This rib holds a tail fin's thin skins in shape near the top of its tubular spar, and hands the upper fin's side load, about 210 N, to that spar. An aircraft has two and 24 aircraft are built a year, so 48 are needed.

Datum: the spar's axis, x forward, at the rib's middle plane.

- Spar: 25.4 mm round, upright, ending 20 mm above this plane.
- Inside of the skins: a symmetrical NACA four-digit section 42 mm thick, from x = +75.5 to -352. Its leading edge sweeps back 0.26 mm per mm of height.
- A round stick, 12 mm across, lies behind the leading edge with its axis at x = +69, and sweeps with it.
- An upright web has its front face at x = -183.
- Outdoor use with damp and vibration.

The rib must spread 210 N from two skins into a tube. Plywood of 6 mm glues well to both, and the laser cuts the curved outline directly.

The load bears on the spar with 210 / (25.4 x 6) = 1.4 MPa. The hole is 25.6 mm, so the rib slides down the spar. That leaves 6.6 mm of wood on each side of it, the narrowest place.

The outline follows the section at the rib's upper face, where the chord is shortest, less 0.1 mm for glue. It therefore fits over its whole thickness with square-cut edges. The nose is cut off square just behind the stick, and the rear end stops 0.1 mm short of the web.

Two 22 mm holes, 50 and 95 mm behind the spar, take out wood where the section is deep.

CAD program (FreeCAD, mm):

```python
"""Fin rib 3.

x runs forward from the tip of the aircraft's nose, so the spar's axis lies at x = -3640; z = 0 is the rib's middle plane.
"""

import math
import FreeCAD as App
import Part
from FreeCAD import Vector

BOND = 0.1  # glue line between skins and what they cover
SLIP = 0.2  # play of a tenon or tube in its hole
PLY = 6
NOSE_DOWEL_D = 12
FIN_FOOT = 30
FIN_TOP = 690
FIN_HALF = 21
FIN_NOSE, FIN_TAIL = (-3457, -3630), (-4011, -3980)  # at the foot and at the top
RUDDER_X = -3857
TAIL_SPAR_X = -3640
TAIL_SPAR_D = 25.4
FIN_RIB_HEIGHTS = (39, 248, 440, 655)
TAIL_CABLE_X = -3690
TAIL_RIB_HOLE = 22
SPAR_AHEAD = 28


def cos(degrees):
    return math.cos(math.radians(degrees))


def circles(d, points):
    """Round holes through the rib."""
    return [Part.makeCylinder(d / 2, PLY, Vector(x, y, -PLY / 2)) for x, y in points]


def thickness_form(s):
    """Half the thickness of a NACA four-digit section, as a share of its largest."""
    return 10 * (0.2969 * math.sqrt(s) - 0.126 * s - 0.3516 * s**2 + 0.2843 * s**3 - 0.1036 * s**4)


class Foil:
    def __init__(self, nose, chord, half):
        self.nose = nose
        self.chord = chord
        self.half = half

    def point(self, s, side, grow=0):
        """The point at the share s of the chord, above (1) or below (-1), grown outward."""
        at = lambda u: Vector(self.nose - u * self.chord, side * self.half * thickness_form(u), 0)
        if s == 0:
            return Vector(self.nose + grow, 0, 0)
        way = at(s + 1e-6) - at(s - 1e-6)
        way.normalize()
        return at(s) + Vector(way.y, -way.x, 0) * (side * grow)

    def height(self, x, side):
        return self.point((self.nose - x) / self.chord, side).y

    def wire(self, grow, rear):
        """The outline in the XY plane, cut off square at x = rear."""
        end = (self.nose - rear) / self.chord
        upper, lower = ([self.point(end * (1 - cos(4.5 * k)), side, grow) for k in range(21)] for side in (1, -1))
        upper[-1], lower[-1] = Vector(rear, upper[-1].y, 0), Vector(rear, lower[-1].y, 0)
        curve = Part.BSplineCurve()
        curve.interpolate(Points=upper[::-1] + lower[1:], Parameters=[float(k) for k in range(41)])
        return Part.Wire([curve.toShape(), Part.makeLine(lower[-1], upper[-1])])

    def rib(self, rear, gap=BOND):
        """The face of a rib that lies inside the skin."""
        return Part.Face(self.wire(-gap, rear))


def fin_foil(height):
    nose, tail = (a + (b - a) * (height - FIN_FOOT) / (FIN_TOP - FIN_FOOT) for a, b in (FIN_NOSE, FIN_TAIL))
    return Foil(nose, nose - tail, FIN_HALF)


def fin_dowel_at(height):
    """The axis of the dowel, which lies against both skins behind the swept leading edge."""
    foil, r = fin_foil(height), NOSE_DOWEL_D / 2 + BOND
    sweep = math.hypot(1, (FIN_NOSE[0] - FIN_NOSE[1]) / (FIN_TOP - FIN_FOOT))
    backs = [(x, foil.height(foil.nose - x, 1)) for x in (k / 20 for k in range(1, 200))]
    return Vector(foil.nose - max(x + sweep * math.sqrt(r * r - z * z) for x, z in backs if z < r), height, 0)


FIN_DOWEL_ENDS = fin_dowel_at(FIN_RIB_HEIGHTS[0] + PLY), fin_dowel_at(FIN_RIB_HEIGHTS[-1] - PLY)
number = 3

height = FIN_RIB_HEIGHTS[number - 1]
face = fin_foil(height + PLY / 2).rib(RUDDER_X + SPAR_AHEAD + PLY + 0.1)
face.translate(Vector(0, 0, -PLY / 2))
rib = face.extrude(Vector(0, 0, PLY))

# cut back behind the nose dowel
low, high = FIN_DOWEL_ENDS
back = (low + (high - low) * ((height + PLY / 2 - low.y) / (high.y - low.y))).x - NOSE_DOWEL_D * 0.52 - BOND
rib = rib.cut(Part.makeBox(200, 100, 2 * PLY, Vector(back, -50, -PLY)))

holes = circles(TAIL_SPAR_D + SLIP, [(TAIL_SPAR_X, 0)])
holes += circles(TAIL_RIB_HOLE, [(TAIL_CABLE_X, 0), (TAIL_CABLE_X - 45, 0)])

result = rib.cut(holes)
Part.show(result)
```
